- A loose pin between the outlet ball and the nozzle of a sprayer. It makes the mist, shuts the ball, and lets a jet pass.
- Datum: centre of the shut ball; distances run forward.
- Ball: 4 mm across, lifts 0.5 mm when spraying.
- Spring: 2.4 mm across, 8 mm long, from 1.7 to 9.7. It pushes the spinner forward with 0.26 N.
- Barrel bore: 6.2 mm up to 5.1.
- Bushing: from 5.1 to 14.35, bore 5.2 narrowing to 5.0 mm, slightly less once pressed in.
- Nozzle end wall: at 15.7 for mist, 15.2 for off, 16.45 for jet. It has a 0.6 mm central orifice and a recess 0.5 deep, 4.64 mm across at its floor.
- For a jet, the spinner must stay behind the end wall.
- Liquid passes along the outside, at up to 13 bar.
- 1,000,000 a year.

Its length follows from the two ends. The front face is at 15.7, on the nozzle's wall for mist. The rear is a 2.8 mm pocket mouth that stops the ball after 0.5 mm of lift, and clamps it shut when the nozzle moves in by 0.5 mm. The pocket also houses the spring.

Four fins, 5.7 mm across, guide the rear in the barrel. Their shoulders meet the bushing after 0.3 mm, so for a jet the nozzle leaves the face by 0.45 mm. Ahead of the shoulders they slim to ribs 4.8 mm across, with liquid flowing between them round a core of about 4.2 mm.

The face has a 2.5 mm swirl chamber fed by two tangential grooves, 0.45 mm wide and deep. They open forward and draw straight from the mould. The piece is injection moulded in polypropylene and gated between two fins, clear of the bores.

The part in OpenSCAD (millimetres):

```openscad
// Spinner. z runs forward; the centre of the shut ball is at z = -1.5 (VALVE_AT), so the brief's distances are z + 1.5.

$fn = 96;

CORE_DRAFT = 0.6;
BALL_D = 4;
NOZZLE_AT = 1;
NOZZLE_L = 14.2;
NOZZLE_END = 1;
NOSE_BORE_R = 3.4;
BUSHING_AT = 3.6;
VALVE_AT = -1.5;
VALVE_LIFT = 0.5;
JET_LIFT = 0.3;
VALVE_SPRING_D = 2.4;
VALVE_SPRING_WIRE = 0.2;
VALVE_SPRING_L = 8;
SPINNER_R = 2.15;
POCKET_R = 1.4;
FIN_R = 2.85;
RIB_R = 2.4;  // the ribs slide in the bushing, whose bore closes when it is pressed in
SWIRL_R = 1.25;
SWIRL_W = 0.45;
VALVE_SPRING_AT = VALVE_AT + sqrt(pow(BALL_D / 2, 2) - pow(VALVE_SPRING_D / 2 - VALVE_SPRING_WIRE, 2));
SPINNER_AT = VALVE_AT + VALVE_LIFT + sqrt(pow(BALL_D / 2, 2) - pow(POCKET_R, 2));
SPINNER_FACE = NOZZLE_AT + NOZZLE_L - NOZZLE_END;

stop = BUSHING_AT - JET_LIFT;
floor_at = VALVE_SPRING_AT + VALVE_SPRING_L;
groove_x = SWIRL_R - SWIRL_W / 2 - 0.02;
eps = 0.01;

// A solid of revolution about z through points [r, z].
module turned(profile) {
    rotate_extrude() polygon(profile);
}

// four fins, whose shoulders stop on the bushing for a jet
module fins() {
    draft = SPINNER_FACE * tan(CORE_DRAFT);
    for (a = [0, 90])
        rotate(a)
            translate([0, 0, SPINNER_AT])
                linear_extrude(height = SPINNER_FACE, scale = [1 - draft / NOSE_BORE_R, 1 - 2 * draft])
                    square([2 * NOSE_BORE_R, 1], center = true);
}

module spinner() {
    difference() {
        union() {
            intersection() {
                fins();
                turned([
                    [0, SPINNER_AT], [FIN_R, SPINNER_AT], [FIN_R - 0.05, stop],
                    [RIB_R, stop], [RIB_R - 0.12, SPINNER_FACE], [0, SPINNER_FACE]
                ]);
            }
            turned([
                [0, SPINNER_AT], [SPINNER_R, SPINNER_AT],
                [SPINNER_R - 0.15, SPINNER_FACE], [0, SPINNER_FACE]
            ]);
        }
        // holds the spring; its mouth shuts the ball
        turned([
            [0, SPINNER_AT - eps], [POCKET_R, SPINNER_AT - eps], [POCKET_R, SPINNER_AT],
            [POCKET_R - 0.1, floor_at], [0, floor_at]
        ]);
    }
}

// swirl chamber and its two tangential grooves
module swirl() {
    translate([0, 0, SPINNER_FACE - SWIRL_W])
        linear_extrude(height = SWIRL_W + eps) {
            circle(SWIRL_R);
            for (a = [0, 180])
                rotate(a)
                    translate([groove_x, 1.5])
                        square([SWIRL_W, 3], center = true);
        }
}

difference() {
    spinner();
    swirl();
}
```
